In a laboratory heater, a plastic collar forms the walls of a well and a flat aluminium tray forms its floor. The collar stops short of the tray. This part closes the gap, so that a spilled sample stays in the well until it drains.

- Collar's lower edge: 106 × 137 mm inside, 111 × 142 mm outside, 3.4 mm above the tray.
- Two loose blocks, together 105 × 136 mm, stand in the well and must lie flat on the tray.
- A drain gutter in the tray runs along the well's front, 65 to 69 mm from the well's centre, and must stay open.
- Room on the tray: 120 × 155 mm about the same centre, and 6 mm high outside the collar.
- The collar may be loaded with 150 N at most.
- 100 °C for hours, 120 °C in a fault; water and 70% ethanol.
- Needed: 2,000 a year.

A seal that a light plastic collar can squeeze has to be soft, and it must stand 120 °C. I chose closed-cell silicone sponge, which takes the heat and doesn't soak up the spill. It is cut from self-adhesive sheet on a steel-rule die and stuck to the tray.

The sheet is 5 mm thick and is squeezed to 3.4 mm, so it still touches if the gap comes out 1 mm larger. The collar bears on a strip 2 mm wide, about 1,000 mm². At an assumed 0.1 MPa that is 100 N, still to be tested. Solid rubber would need many times as much.

The opening is 107 × 138 mm, 0.5 mm behind the collar's inner face all round. A block pushed against the collar therefore can't ride up on the sponge, and the gutter stays clear. The web is 6 mm wide, more than the sheet's thickness, so that it cuts cleanly and lies flat. That makes 119 × 150 mm outside.

CAD program (OpenSCAD, mm):

```openscad
// Well gasket.

$fn = 96;

BLOCK = [105, 68, 38];
BLOCK_PLAY = 1;
WELL = [BLOCK[0] + BLOCK_PLAY, 2 * BLOCK[1] + BLOCK_PLAY];
GASKET_T = 5;
PAD_R = [1.5, 3];  // inner, outer corners
WELL_PAD = grown(WELL, 0.5);
WEB = 6;
eps = 0.01;

function grown(size, by) = [size[0] + 2 * by, size[1] + 2 * by];

module rounded_rectangle(size, r) {
    offset(r = r)
        square(grown(size, -r), center = true);
}

module frame_pad(inner, web, t) {
    difference() {
        linear_extrude(height = t)
            rounded_rectangle(grown(inner, web), PAD_R[1]);
        translate([0, 0, -eps])
            linear_extrude(height = t + 2 * eps)
                rounded_rectangle(inner, PAD_R[0]);
    }
}

frame_pad(WELL_PAD, WEB, GASKET_T);
```
